This piece holds the suction fan's motor in a climbing toy, leads its air upward and guides a sliding bar. Origin: fan axis on the floor; x left, y to the tail, z up, mm.

- Motor: 8.5 across, 20 long, shaft down, face at z = 9.6; it sheds 1.9 W.
- Impeller: 28 across, top at z = 7.8.
- Chassis: bosses at (0,±16.5), tops at z = 8.6, as are two walls with inner faces at y = −15.7 and 14.7; the rear one rises to 9.1 from x = ±7 outward.
- Circuit board: lies on the rear wall, from z = 9.1 to 9.9; its front edge is at y = 14 from x = ±4.4 outward.
- Gearboxes: inner faces at x = ±14.8, from y = −28.3 to 11.8, tops at z = 17.5; on each a boss, 2.8 across at y = −8.1, z = 10, stands in to x = ±13.8.
- Bar: slides on z = 17.6, 2 each way along y, in 3.6 slots at (10.3,−11.4) and (10.3,7.2); it is 1.2 thick and pushes each guide sideways with up to 15 N. It must not lift.
- A link moves above the motor's surroundings from z = 17.7.
- Leads pass at x = ±17.6, z = 21.5, and need holding near y = −11: two of 1.3 and one of 0.9 on the left, two of 0.6 on the right, with two more of 0.6 above them at z = 22.2.
- Screws: 1.7 x 5, thread-forming; those that hold the bar down have 5 mm flanges.

100,000 a year.

The motor's heat and the fan's air have the same way out, so I combine them. A hood, 29.2 by 27.6 mm with a 0.9 mm roof, collects the air above the impeller and leads it into a chimney about 13.6 mm wide round the motor. It ends at z = 17.5, just below the link.

Four fins, not a closed cup, hold the can up to z = 16, so the air touches bare metal between them. The lowest 2.8 mm of the seat are straight, with 0.04 mm of play, and centre the motor; the rest takes glue.

Two posts guide the bar. Above their shoulders stand 3.4 mm pins, 1.4 mm high, with holes for capped screws. Ribs tie the posts to the chimney against the 15 N.

Two arms lie on the gearboxes and carry notched posts for the leads. Moulded in ABS, it all comes out of a mould that opens along z. The can's temperature is to be tested.

CAD program (FreeCAD, mm):

```python
"""Fan housing. A hood between the gearboxes. It gathers the impeller's air and sends it up a chimney, along the motor's bare can, which stands between fins"""

import math
import FreeCAD as App
import Part
from FreeCAD import Vector

THIN_WALL = 0.9
WALL = 1.0
STIFF_WALL = 1.2
DRAFT = 1.0
SLOPE = math.tan(math.radians(DRAFT))
FINE = 0.7 * SLOPE  # draft of posts, bores, ties and fins
SHUT_OFF = 4 * SLOPE  # the lean of faces beside which a mould's halves shut on each other
CORNER_R, ROOT_R = 0.5, 0.3  # inside corners between walls, and at the roots of ribs and bosses
FLOAT = 0.1  # play below the bar, and again above it
SEAT_LAND, GLUE_GAP = 2.8, 0.04  # the length over which a motor is centred in its cup, and the play across it
PILOT_D = 1.4
CLEAR_D = 1.9
BOSS_D = 3.6
PIN_D = 3.4
YOKE_Z1 = 17.6
LINK_T = 1.2
LINK_Z = YOKE_Z1 + FLOAT
PIN_TOP = LINK_Z + LINK_T + FLOAT
GUIDE_X, GUIDES_Y, GUIDE_D = 10.3, (-11.4, 7.2), 4.4
FLOOR_Z = 2.5
WHEEL_D = 20
AXLE_Z = WHEEL_D / 2
CASE_HALF = AXLE_Z - FLOOR_Z
FAN_MOTOR_D = 8.5
DECK_Z, DECK_HALF, FAN_CUP_Z, FAN_SCREW_Y, CLAMP_W, CLAMP_X = 8.6, 14.6, 16, 16.5, 3.6, 20.7
HOOD_Y, HOOD_Z, CHIMNEY_D, CHIMNEY_Z, FINS = 13.8, 13.3, 13.6, 17.5, 4
BULKHEADS_Y = (-15.7, 14.7)  # the inner faces of the chassis's walls before and behind the impeller
AWG22 = 1.3
AWG28 = 0.9
AWG30 = 0.6
LEAD_X = 17.6
LEAD_Z = 21.5
CLIP_W = 1.3


def sided(outline, side):
    x0, y0, x1, y1 = outline
    return (x0, y0, x1, y1) if side > 0 else (-x1, y0, -x0, y1)


def prism(outline, z0, z1, slope=SLOPE):
    """A drafted block that has this outline (x0, y0, x1, y1) at z0 and narrows toward z1."""
    x0, y0, x1, y1 = outline
    by = slope * abs(z1 - z0)
    low, high = (0, by) if z1 > z0 else (by, 0)
    # A wedge tapers along its y axis, which is then turned up to z
    block = Part.makeWedge(
        x0 + low, min(z0, z1), -y1 + low, -y1 + high, x0 + high,
        x1 - low, max(z0, z1), -y0 - low, -y0 - high, x1 - high)
    block.rotate(Vector(0, 0, 0), Vector(1, 0, 0), 90)
    return block


def peg(x, y, z0, z1, d, slope=SLOPE):
    """A boss or a core pin from its root at z0 to its tip at z1, d across at the tip."""
    foot, way, length = Vector(x, y, z0), Vector(0, 0, z1 - z0), abs(z1 - z0)
    if slope:
        return Part.makeCone(d / 2 + slope * length, d / 2, length, foot, way)
    return Part.makeCylinder(d / 2, length, foot, way)


def rod(x, y, z0, z1, d):
    return peg(x, y, z0, z1, d, 0)


def lead_in(x, y, z, way, d, size=0.25):
    """The chamfer at the mouth of a hole that runs from z up (way 1) or down (-1)."""
    return peg(x, y, z, z + way * (size + 0.05), d - 0.1, 1)


def rooted(length, half, z0, z1, slope, radius=ROOT_R):
    """A rib along x that stands on a floor at z0, with its roots rounded."""
    lean = math.atan(slope)
    centre = half - slope * radius + radius / math.cos(lean)
    flanks = []
    for side in (1, -1):
        foot, middle, wall = [
            Vector(0, side * (centre + radius * math.cos(a)), z0 + radius + radius * math.sin(a))
            for a in (1.5 * math.pi, 1.25 * math.pi + lean / 2, math.pi + lean)]
        crest = Vector(0, side * (half - slope * (z1 - z0)), z1)
        flanks.append((foot, middle, wall, crest))
    (foot_a, middle_a, wall_a, crest_a), (foot_b, middle_b, wall_b, crest_b) = flanks
    profile = Part.Wire([
        Part.LineSegment(foot_b, foot_a).toShape(),
        Part.Arc(foot_a, middle_a, wall_a).toShape(),
        Part.LineSegment(wall_a, crest_a).toShape(),
        Part.LineSegment(crest_a, crest_b).toShape(),
        Part.LineSegment(crest_b, wall_b).toShape(),
        Part.Arc(wall_b, middle_b, foot_b).toShape(),
    ])
    return Part.Face(profile).extrude(Vector(length, 0, 0))


def pilot(x, y, z, depth):
    """The tools for a screw's pilot hole from z, upward for a positive depth."""
    return [peg(x, y, z, z + depth, PILOT_D - 2 * FINE * abs(depth), FINE),
            lead_in(x, y, z, math.copysign(1, depth), PILOT_D, 0.2)]


def motor_seat(x, floor, mouth, d):
    """The tools for the bore of a motor's cup: a straight land at the floor centres it, and the drafted rest takes the glue."""
    way = math.copysign(1, mouth - floor)
    return [rod(x, 0, floor, mouth, d + GLUE_GAP),
            peg(x, 0, mouth, floor + way * SEAT_LAND, d + 2 * GLUE_GAP),
            lead_in(x, 0, mouth, -way, d + 0.2, 0.2)]


def lead_fork(x, y, foot, bed, gap, top):
    """A post with a notch, on whose bed leads lie clear of what moves."""
    half = gap / 2 + WALL
    post = prism((x - half, y - 0.6, x + half, y + 0.6), foot, top)
    return post.cut(prism((x - gap / 2, y - 2, x + gap / 2, y + 2), top, bed, 0))


def clamp_room(side):
    """Where a gearbox stands under an arm of the fan housing."""
    return prism(sided((DECK_HALF, GUIDES_Y[0] - CLAMP_W, CLAMP_X + 3, GUIDES_Y[0] + CLAMP_W), side), DECK_Z, AXLE_Z + CASE_HALF)


def arm_block(side, inner, foot):
    """An arm of the fan housing, from this x outward and down to this z."""
    middle = GUIDES_Y[0] + 0.2
    return prism(sided((inner, middle - CLAMP_W / 2, CLAMP_X, middle + CLAMP_W / 2), side), AXLE_Z + CASE_HALF + STIFF_WALL, foot, -SHUT_OFF)


def hood_room():
    """The room under the hood's roof, round the cone in which the motor's seat hangs."""
    roof, wide = HOOD_Z - THIN_WALL, HOOD_Y - THIN_WALL - 0.05
    room = prism((-CLAMP_X - 3, -wide, CLAMP_X + 3, wide), DECK_Z, roof, SHUT_OFF)
    room = room.cut(Part.makeCone(FAN_MOTOR_D / 2 + STIFF_WALL, CHIMNEY_D / 2 + 0.5, roof - DECK_Z, Vector(0, 0, DECK_Z)))
    return room.makeFillet(CORNER_R, [e for e in room.Edges if e.CenterOfMass.z > roof - 0.001])


top, roof, rib, front = AXLE_Z + CASE_HALF + STIFF_WALL, HOOD_Z - THIN_WALL, WALL / 2, GUIDES_Y[0]

plate = Part.makeBox(2 * (DECK_HALF - 0.2), WALL - BULKHEADS_Y[0], WALL, Vector(0.2 - DECK_HALF, BULKHEADS_Y[0] - WALL, DECK_Z))
r = (BOSS_D + 0.8) / 2
a, b = Vector(r, -FAN_SCREW_Y, DECK_Z), Vector(r, FAN_SCREW_Y, DECK_Z)
c, d = Vector(-r, FAN_SCREW_Y, DECK_Z), Vector(-r, -FAN_SCREW_Y, DECK_Z)
slot = Part.Wire([
    Part.LineSegment(a, b).toShape(),
    Part.Arc(b, Vector(0, FAN_SCREW_Y + r, DECK_Z), c).toShape(),
    Part.LineSegment(c, d).toShape(),
    Part.Arc(d, Vector(0, -FAN_SCREW_Y - r, DECK_Z), a).toShape(),
])
plate = plate.fuse(Part.Face(slot).extrude(Vector(0, 0, WALL))).removeSplitter()
plate = plate.cut([rod(0, y, DECK_Z - 1, DECK_Z + WALL + 1, CLEAR_D) for y in (FAN_SCREW_Y, -FAN_SCREW_Y)])

housing = plate.fuse([
    prism((-DECK_HALF, -HOOD_Y, DECK_HALF, HOOD_Y), DECK_Z, HOOD_Z),
    peg(0, 0, HOOD_Z, CHIMNEY_Z, CHIMNEY_D + 2 * THIN_WALL + 0.1, FINE),
]).removeSplitter()
# Where the hood's walls meet the plate, then where the chimney meets the hood
housing = housing.makeFillet(CORNER_R, [
    e for e in housing.Edges
    if abs(e.CenterOfMass.z - DECK_Z - WALL) < 0.001 and abs(abs(e.CenterOfMass.y) - HOOD_Y + SLOPE * WALL) < 0.001])
housing = housing.makeFillet(CORNER_R, [
    e for e in housing.Edges
    if abs(e.CenterOfMass.z - HOOD_Z) < 0.001 and isinstance(e.Curve, Part.Circle)])

# The fork bar's guides, each tied to the chimney, and two arms that lie on the gearboxes and carry the leads
for y in GUIDES_Y:
    tie = rooted(math.hypot(GUIDE_X, y), rib, HOOD_Z, CHIMNEY_Z - 0.8, FINE)
    tie.rotate(Vector(0, 0, 0), Vector(0, 0, 1), math.degrees(math.atan2(y, GUIDE_X)))
    housing = housing.fuse([
        peg(GUIDE_X, y, HOOD_Z, YOKE_Z1, GUIDE_D - 0.2, FINE),
        rod(GUIDE_X, y, YOKE_Z1, PIN_TOP, PIN_D),
        tie,
    ]).removeSplitter()
    housing = housing.cut(pilot(GUIDE_X, y, PIN_TOP, HOOD_Z - PIN_TOP))
housing = housing.fuse(prism((GUIDE_X + 1, front - 1.2, DECK_HALF - 0.5, front + 1.2), HOOD_Z, CHIMNEY_Z - 0.8)).removeSplitter()
for side, gap, bed in ((1, 2 * AWG22 + AWG28 + 0.4, LEAD_Z - AWG22 / 2), (-1, CLIP_W + 0.2, LEAD_Z - AWG30 / 2)):
    arm = arm_block(side, DECK_HALF - WALL, roof).cut(clamp_room(side))
    housing = housing.fuse(arm).removeSplitter()
    housing = housing.fuse(lead_fork(side * LEAD_X, front, top, bed - 0.05, gap, LEAD_Z + 0.9)).removeSplitter()

housing = housing.cut(peg(0, 0, CHIMNEY_Z, DECK_Z, CHIMNEY_D - 0.1, FINE))
fins = []
for i in range(FINS):
    fin = prism((3, -rib - 0.05, CHIMNEY_D / 2 + 0.5, rib + 0.05), DECK_Z, FAN_CUP_Z, FINE)
    fin.rotate(Vector(0, 0, 0), Vector(0, 0, 1), i * 360 / FINS)
    fins.append(fin)
housing = housing.fuse(fins).removeSplitter()
housing = housing.fuse(peg(0, 0, DECK_Z, DECK_Z + WALL, FAN_MOTOR_D + WALL)).removeSplitter()
housing = housing.cut([hood_room(), peg(0, 0, HOOD_Z - THIN_WALL, DECK_Z, 3.6)])
housing = housing.cut(motor_seat(0, DECK_Z + WALL, FAN_CUP_Z, FAN_MOTOR_D))

result = housing.removeSplitter()
Part.show(result)
```
